Please design the axle for a belt idler on a laboratory instrument.

The idler has its own ball bearings, a 5 mm bore and a width of 8.5 mm. Its mid-plane must run 15 mm in front of an 8 mm wall. The wall has a slot 8.4 mm wide and 12.4 mm long; the axle slides along it to tension the belt and is then locked with an M8 nut from behind. A spanner has to hold it from the front meanwhile.

Each strand of the belt is set to 40 N, so the axle sees 80 N sideways. The idler must come off for a belt change without loosening the axle. The surroundings are indoor, with occasional splashes of water or ethanol. We build 300 instruments a year, with one axle each.

The axle is a cantilever with everything on one line, so it is turned from stainless 303, which also stands the splashes.

Behind the wall's face is an M8 shank 16 mm long: 8 mm in the wall, then room for a thin nut. A 12 mm collar bears on both sides of the 8.4 mm slot. Two flats, 10 mm across, take the spanner; they start 3 mm out, so the clamping face stays round.

The idler runs on a 4.96 mm journal between a shoulder at 10.6 mm and a clip groove at 19.6 mm. That gives 9 mm for its 8.5 mm width. The shoulder is only 6.6 mm across, so that it touches the bearing's inner ring and not the turning part. The clip must keep to this too. One for a 4 mm groove is about 9 mm across, 2.4 mm more than the shoulder, and can rub on the turning part when the idler drifts outward. So the groove is 2.3 mm across and takes a DIN 6799 clip of size 2.3. That is 6.3 mm across and reaches 0.65 mm beyond the edge of the 5 mm bore, enough to hold the idler. It is made for shafts up to 4 mm, so the end beyond the groove is turned down to 4 mm. Taking off the clip frees the idler.

At the journal's root the stress is 80 N x 4.4 mm / 12 mm³ = 29 MPa, far below yield.

The part in build123d (millimetres):

```python
"""Idler stud."""

from build123d import *

CUT = Mode.SUBTRACT
idler_stud = [(0, -16), (3.2, -16), (4, -15.2), (4, 0), (6, 0), (6, 9.8), (3.3, 9.8), (3.3, 10.6), (2.48, 10.6), (2.48, 19.6),
              (1.15, 19.6), (1.15, 20.25), (2, 20.25), (2, 21.7), (1.7, 22), (0, 22)]  # the small clip touches only the inner ring
idler_flats, idler_flats_z = 10, 3


def block(x, y, z, r=0, mode=Mode.ADD):
    """A box between two limits on each axis, its upright edges rounded."""
    box = Solid.make_box(x[1] - x[0], y[1] - y[0], z[1] - z[0], Plane((x[0], y[0], z[0])))
    add(box.fillet(r, box.edges().filter_by(Axis.Z)) if r else box, mode=mode)


def both(half):
    return -half, half


def turned(profile):
    with BuildPart() as piece:
        with BuildSketch(Plane.XZ):
            Polygon(*profile, align=None)
        revolve(axis=Axis.Z)
    return piece.part


blank = turned(idler_stud)
with BuildPart() as stud:
    add(blank)
    with Locations(Rot(), Rot(Z=180)):
        block((idler_flats / 2, idler_flats), both(idler_flats), (idler_flats_z, idler_stud[-1][1]), mode=CUT)

result = stud.part
```
